A pellet suction robot has its hose connection on top of a thin sheet lid. This part joins the hose to the suction tube inside. Heights are from the lid's top face.

1. Three pillar necks, 10 mm across with M6 threads, end at +1.4 mm on a 40 mm radius, 120° apart. They carry this part; the lid must not.
2. The suction tube, 50 mm outside and 47 mm inside, ends at +36 mm. An O-ring 50 x 2 must seal it.
3. A 2 mm foam gasket lies between this part and the lid.
4. The hose has a 50 mm bore, a 10 mm wide clamp and an earth wire on an M4 ring terminal.
5. A 4 mm steel bracket is clamped on top by the same M6 screws and needs a flat seat round the hose connection. Its hole is 57 mm across. Midway between two pillars it is cut off straight, 36 mm from the axis, which leaves room there for the earth wire's terminal. It presses with up to 1.7 kN at one pillar.
6. The hose pulls with 20 N in any direction. Pellets must meet no step.

Dry, abrasive dust. 300 a year.

Three pillars carry the load, so the part begins as a flange: 98 mm across, 6 mm thick, resting metal on metal at +1.4 mm. That also earths it, which is why it's bare 6061, turned from bar. The foam is squeezed from 2 to 1.4 mm and presses only lightly on the lid.

The tube enters a 50.3 mm socket, with the O-ring in a pocket at its foot. The socket ends 0.5 mm above the tube. There the bore starts at 48 mm and narrows to 47 mm over 3 mm, so rising pellets don't strike an edge.

Above the flange the body is 56 mm across up to +43 mm, where the hose stops. The tail is 50 mm long, room for hose and clamp, with a barb 0.5 mm high near its end and a taper to start the hose. An M4 thread in the flange takes the earth wire.

CAD program (OpenSCAD, mm):

```openscad
// Hose spigot. Stands on the pillars' necks, metal on metal; above the tube's socket its bore narrows to the suction tube's own.

$fn = 180;
eps = 0.01;

TUBE_D = 50;
TUBE_WALL = 1.5;
TUBE_TOP = 236;
TUBE_SEAT_D = 50.3;
GLAND_D = 53.2;           // room for O-ring 50 x 2
GLAND_W = 2.6;
SPIGOT_D = 56;
SPIGOT_SHOULDER = 43;
SPIGOT_TAIL = 50;         // the tail takes suction hose DN 50
SPIGOT_FLANGE_D = 98;
SPIGOT_FLANGE_T = 6;
BARB_L = 7;
GASKET_ROOM = 1.4;
SPIGOT_FACE = GASKET_ROOM + SPIGOT_FLANGE_T;  // the flange's top over the lid
BOND_R = 42;              // the screw for the hose's earth wire
LID_TOP = 200;
PILLAR_R = 40;
C = 0.5;

tail = TUBE_D / 2;
bore = TUBE_D / 2 - TUBE_WALL;
top = SPIGOT_SHOULDER + SPIGOT_TAIL;
socket = TUBE_TOP - LID_TOP + 0.5;
gland = GASKET_ROOM + GLAND_W;

// Section through the wall, as (radius, z)
module section() {
    polygon([
        [SPIGOT_FLANGE_D / 2 - C, GASKET_ROOM],
        [SPIGOT_FLANGE_D / 2, GASKET_ROOM + C],
        [SPIGOT_FLANGE_D / 2, SPIGOT_FACE - C],
        [SPIGOT_FLANGE_D / 2 - C, SPIGOT_FACE],
        [SPIGOT_D / 2, SPIGOT_FACE],
        [SPIGOT_D / 2, SPIGOT_SHOULDER - C],
        [SPIGOT_D / 2 - C, SPIGOT_SHOULDER],
        [tail, SPIGOT_SHOULDER],
        [tail, top - BARB_L],
        [tail + 0.5, top - BARB_L],
        [tail + 0.5, top - 5],
        [tail - 0.5, top],
        [bore, top],
        [bore, socket + 3],
        [bore + 0.5, socket],
        [TUBE_SEAT_D / 2, socket],
        [TUBE_SEAT_D / 2, gland + C],
        [TUBE_SEAT_D / 2 + C, gland],
        [GLAND_D / 2, gland],
        [GLAND_D / 2, GASKET_ROOM]
    ]);
}

// Hole through the flange
module flange_hole(radius, angle, d) {
    rotate([0, 0, angle])
        translate([radius, 0, GASKET_ROOM - eps])
            cylinder(d = d, h = SPIGOT_FLANGE_T + 2 * eps);
}

difference() {
    rotate_extrude() section();

    for (k = [0 : 2])
        flange_hole(PILLAR_R, 60 + 120 * k, 6.6);
    flange_hole(BOND_R, 0, 4);
}
```
